A 0.9 kg navigation laser stands on a steel plate at the top of a truck's mast, and must not nod when the truck crosses floor joints. The plate is 6.35 mm thick and 200 wide. It hooks over a cross tie, is screwed to the tie's front face, and overhangs the tie's rear face by 230 mm; its underside lies 8 mm above the tie. Measured from that rear face, the laser's centre is 125 mm back. Its screws enter from below, and their heads reach 43 mm either side of the plate's middle. A control box lies 79 mm under the plate. Design the stiffener for the overhang, used in pairs, 120 a year.

The overhanging plate is the soft part: 200 × 6.35 mm has a second moment of only 4,300 mm⁴. A rib on edge, 62 mm deep and 6.35 thick, has 126,000, so two of them make the overhang at least sixty times stiffer where they are deepest. Over the tie the plate stays bare for 53 mm, just where it bends most, and there the ribs don't help. For a load at the laser, 176 mm behind the tie's front face, they cut the tilt only in the ratio of 176² to 176² − 123², to about half. What remains is small: the overhang weighs some 4 kg with the laser and bends the bare strip with about 5.3 N m, which tilts the laser by 5,300 × 53 / (210,000 × 4,300) = 0.0003 rad, or 0.02°, for each g of shock. The plate's front flange, above its screws, adds about half as much, which makes 0.03°. The ribs also stay 17 mm clear of the control box.

Bending fades toward the rear, so the rib tapers from 62 mm down to 12 and ends 195 mm behind the tie. The pair stands 62 mm either side of the middle, which leaves about 16 mm beside the laser's screw heads for a key.

The front edge stops 2 mm short of the tie. Without that gap, a small welding error could keep the plate from dropping over the tie.

It is a flat shape with no holes, cut from S235 plate and welded under the mount before painting.

The model, in FreeCAD:

```python
"""Mount gusset."""

import FreeCAD as App
import Part
from FreeCAD import Vector

T6 = 6.35


def shaped(corners, t):
    """A plate of any outline."""
    points = [Vector(u, v, 0) for u, v in corners]
    outline = Part.makePolygon(points + points[:1])
    return Part.Face(outline).extrude(Vector(0, 0, t))


result = shaped([(-2, 0), (-195, 0), (-195, -12), (-60, -62), (-2, -62)], T6)
Part.show(result)
```
